The eyepiece end of a surveying telescope needs a closing cover. It hides the adjusting screws, and comes off when the cross-hair is set.

Positions are seen from the eye, from the sight line; heights are from the metal end face it lies on.

- Two M2 threads in that face, 1.5 mm to the right, 13.4 mm above and below.
- Eyepiece flange: 25.6 mm across, centred 7 mm to the left, 6 mm high. Beyond it a 23.6 mm ring, which fingers must reach, stands out to 13.8 mm.
- A focus ring turns round the cover. Its recess is 55.6 mm wide and its rim ends 3 mm up, 29 mm from the sight line.
- When the telescope swings, a surface that comes in slantwise from above or below should meet this part before the eyepiece.
- Rain, sun and knocks; 3,000 a year.

Nothing optical hangs on this cover, so a PC-ABS moulding will do. It is a 3 mm disc, flush with the focus ring's rim, and 55 mm across, which leaves 0.3 mm all round for the ring to turn.

The eyepiece's hole is 25.9 mm wide and lies 7 mm to the left. Two wells sink the M2 screw heads, over floors of 1.4 mm.

Two tabs, 23.3 mm above and below the sight line, stand 5.5 mm out of the face. Seen from the side, a straight edge laid from the focus ring's rim to the eyepiece's end would pass 2 to 3 mm below their tips, so a broad surface at that slant lands on them first. A narrow one may not: the tabs are centred on the sight line, and an edge over the eyepiece's middle, 7 mm to the left, just clears their sloping ends and can strike the eyepiece. So the tabs' left ends must change: each should keep its full height to 9 mm left of the sight line, then drop steeply to its foot, which reaches 10.5 mm. That edge would then pass 2 to 3 mm below the tips too; a narrow one farther left could still get by. The tabs leave nearly 10 mm beside the eyepiece's ring for fingertips. Each tab narrows outward and stands on a low foot, and it draws straight out of the mould with the rest of the face. A shallow groove runs round the eyepiece's hole.

The part in build123d (millimetres):

```python
"""End plate. A cover, drawn from its back, toward the eye; its y points up."""

import math
from build123d import *

X, Y, Z = Vector(1, 0, 0), Vector(0, 1, 0), Vector(0, 0, 1)
CUT = Mode.SUBTRACT
CLEARANCE = {2: 2.4, 2.2: 2.6, 2.5: 2.9, 2.9: 3.3, 3: 3.4}


def tan(degrees):
    return math.tan(math.radians(degrees))


def outline(corners, inset=0):
    """A face through corners (u, v) or (u, v, radius), counter-clockwise, drawn inward by inset."""
    points, bends = [Vector(*c[:2]) for c in corners], []
    for k, corner in enumerate(corners):
        before, after = (points[k] - points[k - 1]).normalized(), (points[(k + 1) % len(points)] - points[k]).normalized()
        half = math.atan2(before.cross(after).Z, before.dot(after)) / 2
        inward = Z.cross(before + after).normalized()
        tip = points[k] + inward * inset / math.cos(half)
        radius = max(corner[2] - inset * math.copysign(1, half), 0) if len(corner) > 2 else 0
        leg = radius * abs(math.tan(half))
        bends.append((tip - before * leg, tip + inward * math.copysign(radius / math.cos(half) - radius, half), tip + after * leg))
    edges = []
    for last, bend in zip(bends[-1:] + bends, bends):
        if (bend[0] - last[2]).length > 1e-6:
            edges.append(Edge.make_line(last[2], bend[0]))
        if (bend[2] - bend[0]).length > 1e-6:
            edges.append(Edge.make_three_point_arc(*bend))
    return Face(Wire(edges))


def oblong(u0, u1, v0, v1, radius=0):
    """The corners of a rectangle."""
    return [(u, v, radius) if radius else (u, v) for u, v in ((u0, v0), (u1, v0), (u1, v1), (u0, v1))]


def both_sides(half):
    """The corners of an outline that is symmetric about v, from those of its right half."""
    return half + [(-c[0], *c[1:]) for c in reversed(half)]


def prism(plane, corners, start, end, draft=0, inset=0):
    """An outline on a plane, extruded from start to end along its normal; it narrows toward the end by draft."""
    face = outline(corners, inset) if isinstance(corners, list) else corners
    solid = Solid.extrude_taper(face, Z * abs(end - start), draft) if draft else Solid.extrude(face, Z * abs(end - start))
    return solid.mirror(Plane.XY).moved(plane.offset(start).location) if end < start else solid.moved(plane.offset(start).location)


def peg(at, way, d, length, draft=0):
    """A round boss or pin of diameter d at its root, narrowing along its way by draft."""
    place = Plane(Vector(at), z_dir=way)
    return Solid.make_cone(d / 2, d / 2 - length * tan(draft), length, place) if draft else Solid.make_cylinder(d / 2, length, place)


def spun(corners):
    """A section of corners (radius, z), revolved about z."""
    return Solid.revolve(outline(corners).moved(Plane.XZ.location), 360, Axis.Z)


HOUSING_END = -57
PLATE_D, PLATE_FACE, PLATE_SCREWS = 55, -60, [(1.5, side * 13.4) for side in (-1, 1)]
EYE_X = -7
EYE_FLANGE_D = 25.6
TAB_Z, TAB_T, TAB_STEP, TAB_SIDE = 23.3, 3.4, (10.5, 1), both_sides([(8.5, 0), (3.8, 5.5, 1)])
PLATE_WELL = 1.6

h = HOUSING_END - PLATE_FACE
with BuildPart() as plate:
    add(spun([(0, 0), (PLATE_D / 2, 0), (PLATE_D / 2 - 0.05, h, 0.5), (0, h)]))
    for z in (-TAB_Z, TAB_Z):  # they guard the eyepiece
        add(prism(Plane.XY, oblong(-TAB_STEP[0], TAB_STEP[0], z - TAB_T / 2, z + TAB_T / 2, 1.2), h, h + TAB_STEP[1], 2))
        add(prism(Plane((0, z, h), x_dir=X, z_dir=-Y), TAB_SIDE, -TAB_T / 2, TAB_T / 2) & prism(Plane.XY, oblong(-11, 11, z - TAB_T / 2 + 0.3, z + TAB_T / 2 - 0.3), h, h + 6, 2))
    add([tool for at in PLATE_SCREWS for tool in (peg((*at, h - PLATE_WELL), Z, 4.4, 3), peg((*at, 0), Z, CLEARANCE[2], 3))], mode=CUT)
    add([spun([(14.1, h - 1.1), (15, h - 1.1), (15.1, h), (14, h)]).moved(Pos(EYE_X, 0)), peg((EYE_X, 0, 0), Z, EYE_FLANGE_D + 0.3, h)], mode=CUT)

result = plate.part
```
